A drone's rear wing has outer panels swept forward by 43°. We need the top cover of the left one, behind its nose. Measure u along the leading edge from the inner end toward the tip, and stations square to it.

- The end faces lie parallel to the flight direction, 720 mm apart square to it. Leave 0.6 mm at each.
- The cover begins at station 54.9, with half of a 0.6 mm seam, and ends at the trailing edge, station 237.7.
- Outer shape: rising 4° to height 23.9 at station 63, then an arc of 380, then straight down at 13° to height 0.65 at the trailing edge, where it is glued to the lower cover.
- Support, 0.7 mm below the surface: a strip at station 54.9, a web at 142.6, ribs at u = 60, 230, 400, 570 and 740, and a 14 mm spigot at each end, which lies 0.05 mm deeper.
- Tapping screws of 2.2 mm along both spigots' middles, at stations 73, 117 and 162.
- Suction 0.5 kPa, outdoors. 24 a year.

With no radius under 380 mm and no double curve, this is a sheet part. Birch plywood of 0.6 mm fits the 0.7 mm step with its glue. It is cut by laser, bent hot over a form, and painted.

The outline is a long parallelogram: about 185 mm across when unrolled and 983 mm along the span, with both ends at the sweep angle in plan. The skin can then end straight against its neighbours in the flight direction, while the ribs stay square to the spar. On the unrolled sheet the ends bow slightly, so the laser must follow the unrolled solid: a straight cut at 43° would be 1.7 mm out at the trailing edge, where the gap is only 0.6 mm.

The skin runs right to the trailing edge. There it meets the lower cover, and two sheets with 0.1 mm of glue make an edge 1.3 mm thick without a separate strip. But the sheets meet at 18°, 13° above and 5° below: 1 mm in from the edge the gap is already 0.4 mm, so 0.1 mm of glue alone would hold along a line only. A bead of thickened epoxy is therefore laid along the lower cover before this one closes on it. It fills the wedge to 6 mm from the edge, where it is 2 mm high, and adds about 7 g. Tape holds the edge shut while it cures.

The widest free span is the 89 mm from web to epoxy. At 0.5 kPa that bends it to about 8 MPa. Six 2.4 mm holes, three at each end, take the screws into the spigots.

CAD program (FreeCAD, mm):

```python
"""Left swept upper skin. Its origin is the leading edge's inner end, on the chord plane: u runs along -x, stations along -y, heights along z."""

import math
import FreeCAD as App
import Part
from FreeCAD import Vector

CHORD = 325
ROOT_X, BAY = 150, 580  # each front wing has two equal bays
TIP_X = ROOT_X + 2 * BAY
KINK_X, KINK_HALF, SWEEP = 550, 40, 43
OUTER_X = KINK_X + KINK_HALF
COS, SIN, TAN = (f(math.radians(SWEEP)) for f in (math.cos, math.sin, math.tan))
OUTER_SPAN = TIP_X - OUTER_X
NOSE_R = 10.8  # the nose is as tight as plywood bends
SKIN = 0.6
GLUE = 0.1
SEAM = 0.6
UPPER_SEAM = 75
JOINT_RIB = 14
SWEPT_SCREWS = (35, 100, 160, 222)
PILOT_CLEAR = 2.4


class Foil:
    """The upper side of a wing section, of tangent arcs and flats. A run is measured round it from the leading edge.

    The side is its steps (radius, slope at the arc's end, flat after it) and the radius that leads to the flat tail.
    """

    def __init__(self, chord, steps, tail_radius, tail):
        self.chord, self.tail = chord, tail
        self.parts = self.walk(steps, tail_radius)

    @staticmethod
    def step(station, height, slope, radius, length):
        if not radius:
            return station + length * math.cos(slope), height + length * math.sin(slope), slope
        end = slope - length / radius
        return station + radius * (math.sin(slope) - math.sin(end)), height + radius * (math.cos(end) - math.cos(slope)), end

    def walk(self, steps, tail_radius):
        parts, run, here = [], 0, (0, 0, math.pi / 2)
        for radius, slope, flat in steps:
            for piece in ((radius, radius * (here[2] - math.radians(slope))), (0, flat)):
                parts.append((run, here, piece[0]))
                run, here = run + piece[1], self.step(*here, *piece)
        aft = self.chord - here[0] - tail_radius * math.sin(here[2])
        up = self.tail - here[1] + tail_radius * math.cos(here[2])
        turn = here[2] - math.atan2(up, aft) + math.asin(tail_radius / math.hypot(aft, up))
        return [*parts, (run, here, tail_radius), (run + tail_radius * turn, self.step(*here, tail_radius, tail_radius * turn), 0)]

    def at(self, run, inset=0):
        """The point in the plane x = 0, and the outward normal."""
        start, here, radius = [part for part in self.parts if part[0] <= run][-1]
        station, height, slope = self.step(*here, radius, run - start)
        normal = Vector(0, math.sin(slope), math.cos(slope))
        return Vector(0, -station, height) - normal * inset, normal

    def run(self, station):
        low, high = 0, 2 * self.chord
        for _ in range(48):
            middle = (low + high) / 2
            if -self.at(middle)[0].y < station:
                low = middle
            else:
                high = middle
        return low

    def knots(self, start, end):
        return [start, *(part[0] for part in self.parts if start < part[0] < end), end]

    def edges(self, start, end, inset):
        knots, edges = self.knots(start, end), []
        for a, b in zip(knots, knots[1:]):
            (p, p_normal), (q, _), (r, r_normal) = (self.at(run, inset) for run in (a, (a + b) / 2, b))
            straight = (r_normal - p_normal).Length < 1e-6
            edges.append((Part.LineSegment(p, r) if straight else Part.Arc(p, q, r)).toShape())
        return edges

    def strip(self, start, end):
        """The section of a skin between two runs."""
        ends = [Part.LineSegment(self.at(run)[0], self.at(run, SKIN)[0]).toShape() for run in (start, end)]
        return Part.Face(Part.Wire([*self.edges(start, end, 0), ends[1], *reversed(self.edges(start, end, SKIN)), ends[0]]))


SWEPT = Foil(CHORD * COS, [(NOSE_R, 40, 2), (38, 19, 2), (112, 4, 15)], 380, SKIN + GLUE / 2)


def rod(d, start, end, point, way):
    """A round bar through a point, along the given way."""
    return Part.makeCylinder(d / 2, end - start, point + way * start, way)


def prism(face, start, end):
    """A section in y and z, drawn out along x."""
    return face.translated(Vector(start, 0, 0)).extrude(Vector(end - start, 0, 0))


FAR = 2000


def swept_x(span, y):
    """Along a swept panel's spar, at so much span from its root."""
    return span / COS + y * TAN


def swept_holes():
    """The screw rows of a swept panel: x, station."""
    return [(swept_x(span, -station * COS), station * COS) for span in (JOINT_RIB / 2, OUTER_SPAN - JOINT_RIB / 2) for station in SWEPT_SCREWS]


start, end = SWEPT.run(UPPER_SEAM * COS) + SEAM / 2, SWEPT.run(SWEPT.chord)
skin = prism(SWEPT.strip(start, end), -CHORD, OUTER_SPAN / COS + 10)  # its last 6 mm are bedded on the lower cover in thickened epoxy
panel = Part.makeBox(OUTER_SPAN - 2 * SEAM, 2 * FAR, 2 * FAR, Vector(SEAM, -FAR, -FAR))
skin = skin.common(panel.rotated(Vector(0, 0, 0), Vector(0, 0, 1), -SWEEP))

holes = []
for x, station in swept_holes():
    run = SWEPT.run(station)
    if start < run < end:
        point, normal = SWEPT.at(run)
        holes.append(rod(PILOT_CLEAR, -2, 2, point + Vector(x, 0, 0), normal))
skin = skin.cut(holes)

result = skin.mirror(Vector(0, 0, 0), Vector(1, 0, 0))
Part.show(result)
```
